The housing round a small suction fan in a floor robot, which also carries the fan's motor. Datum: fan axis at the inlet plate's face; x right, y up, z rearward.

- Inlet plate at z 0, with a 28 mm port and four holes for 2.2 mm screws at (23, 22.2), (23, −23.8), (−29.5, −21.1), (−41.7, 20).
- Impeller: 54 mm across, z 0.8 to 10.3, its hub to z 16.3. It turns clockwise seen from the rear, at 14,000 rpm.
- Motor: face at z 20, can 27.7 mm across, boss 10 mm across and 1.7 high, M2.5 threads at x ±8. It weighs 80 g, and a saddle supports it at z 42.
- Air, about 4 l/s, must leave rearward past the motor, toward slots to the left at x −14 to −44.
- Room: y −31.5 to 30.
- Pressure 1,000 Pa; dust has been filtered out.
- 60,000 a year.

A radial fan needs a channel that widens in the sense of rotation, but here height is scarce and width is not. The spiral is therefore made of two arcs. A 28.8 mm arc, set 0.8 mm below the axis, leaves 1.0 mm over the impeller at the top and 2.6 mm at the bottom. A 38 mm arc then opens to 11 mm on the left. With 1.6 mm walls the lowest point is at y −31.2, inside the room.

From the upper left corner a spout of about 12 × 17 mm turns the air rearward. It runs 16 mm past the back wall, beside the motor and toward the slots.

ABS carries 1,000 Pa and an 80 g motor easily. The open side faces the inlet plate, and the spout and motor holes pass through the back, so the mould opens straight along the axis without slides.  Four bosses outside the spiral take the plate's screws.

The model, in OpenSCAD:

```openscad
// Volute.

$fn = 96;
eps = 0.01;

DRAFT = 0.6;
CORNER_R = 1.0;  // inside corners between walls
ROOT_R = 0.8;  // at the roots of thin walls and ribs
SIDES = [1, -1];  // right, left
SMALL_PILOT = 1.8;
SMALL_BOSS = 5.0;
MOTOR_SCREW_SEAT = 2.2;
VOLUTE_Y = -0.8;
VOLUTE_R = 28.8;
VOLUTE_WIDE_R = 38.0;
VOLUTE_DEPTH = 17.8;
VOLUTE_WALL = 1.6;
OUTLET = [13.0, 18.0];
OUTLET_END = 26.0;
SPOUT = 16.0;
VOLUTE_SCREWS = [[23.0, 22.2], [23.0, -23.8], [-29.5, -21.1], [-41.7, 20.0]];
FAN_SCREW_R = 8.0;

VOLUTE_BACK = VOLUTE_DEPTH + MOTOR_SCREW_SEAT;
outlet = [OUTLET[0] / 2 - VOLUTE_WIDE_R, OUTLET_END - OUTLET[1] / 2];

function lean(height, angle = DRAFT) = height * tan(angle);

// Points along an arc of n steps; a joined arc leaves its last point to the next one.
function arc(centre, r, from, to, n, joined = false) =
    [for (i = [0 : joined ? n - 1 : n])
        let (a = from + (to - from) * i / n)
        centre + r * [cos(a), sin(a)]];

// A spiral of two arcs, from the tongue round the impeller and out to the outlet's channel.
// The inset moves all its walls inwards and keeps the centres of its roundings.
function volute_outline(grow, inset = 0) =
    let (
        out = grow - inset,
        r = VOLUTE_R + out,
        wide = VOLUTE_WIDE_R + out,
        side = OUTLET[0] - VOLUTE_WIDE_R + out,
        end = OUTLET_END + out,
        corner = CORNER_R + 0.3 + out,
        tongue_r = 0.6 + inset,
        tongue_x = side + tongue_r,
        tongue_y = sqrt(pow(r + tongue_r, 2) - pow(tongue_x, 2)),
        turn = atan2(tongue_y, tongue_x)
    )
    concat(
        arc([0, VOLUTE_Y], r, turn, -90, 120, joined = true),
        arc([0, VOLUTE_Y - r + wide], wide, -90, -180, 48),
        arc([corner - wide, end - corner], corner, 180, 90, 12),
        arc([side - corner, end - corner], corner, 90, 0, 12),
        arc([tongue_x, VOLUTE_Y + tongue_y], tongue_r, 180, turn + 180, 16, joined = true)
    );

// The volute's outline, drawn through sections of [inset, z], from the lowest up.
module volute(grow, sections) {
    n = len(volute_outline(grow));
    top = (len(sections) - 1) * n;
    polyhedron(
        points = [for (s = sections, p = volute_outline(grow, s[0])) [p[0], p[1], s[1]]],
        faces = concat(
            [[for (i = [n - 1 : -1 : 0]) i]],
            [for (k = [0 : n : top - 1], i = [0 : n - 1], upper = [false, true])
                let (j = (i + 1) % n)
                upper ? [k + i, k + n + j, k + n + i] : [k + i, k + j, k + n + j]],
            [[for (i = [0 : n - 1]) top + i]]
        ),
        convexity = 6
    );
}

// A rounded block, at its size at z0, that narrows up to z1; it starts eps lower.
module oblong(size, at, r, grow, z0, z1) {
    translate([at[0], at[1], z0 - eps])
        hull()
            for (x = SIDES, y = SIDES)
                translate([x * (size[0] / 2 + grow - r), y * (size[1] / 2 + grow - r), 0])
                    cylinder(h = z1 - z0 + eps, r1 = r + lean(eps), r2 = r - lean(z1 - z0));
}

// Drafted hole for a thread-forming screw, with a lead-in.
module pilot(d, depth) {
    rotate_extrude()
        polygon([
            [0, -eps], [d / 2 + 0.3, -eps], [d / 2 + 0.3, 0], [d / 2, 0.3],
            [d / 2 - lean(depth), depth], [0, depth]
        ]);
}

// The inside, with a fillet round its floor.
module pocket() {
    z = VOLUTE_DEPTH - ROOT_R;
    inset = lean(z) + ROOT_R / cos(DRAFT);
    steps = 16;
    volute(0, concat(
        [[-lean(eps), -eps]],
        [for (i = [0 : steps])
            let (a = DRAFT + (90 - DRAFT) * i / steps)
            [inset - ROOT_R * cos(a), z + ROOT_R * sin(a)]]
    ));
}

difference() {
    union() {
        volute(VOLUTE_WALL, [[0, 0], [lean(VOLUTE_BACK), VOLUTE_BACK]]);
        for (at = VOLUTE_SCREWS)
            translate(at)
                cylinder(h = 10, d1 = SMALL_BOSS + 0.6, d2 = SMALL_BOSS + 0.6 - 2 * lean(10));
        oblong(OUTLET, outlet, 2.5, 1.3, VOLUTE_BACK, VOLUTE_BACK + SPOUT);
    }

    pocket();
    oblong(OUTLET, outlet, 1, -0.3, VOLUTE_DEPTH - ROOT_R, VOLUTE_BACK + SPOUT + eps);

    translate([0, 0, VOLUTE_DEPTH - eps]) {
        cylinder(h = MOTOR_SCREW_SEAT + 2 * eps, d = 10.1);
        for (s = SIDES)
            translate([s * FAN_SCREW_R, 0, 0])
                cylinder(h = MOTOR_SCREW_SEAT + 2 * eps, d = 2.7);
    }

    for (at = VOLUTE_SCREWS)
        translate(at)
            pilot(SMALL_PILOT, 8.6);
}
```
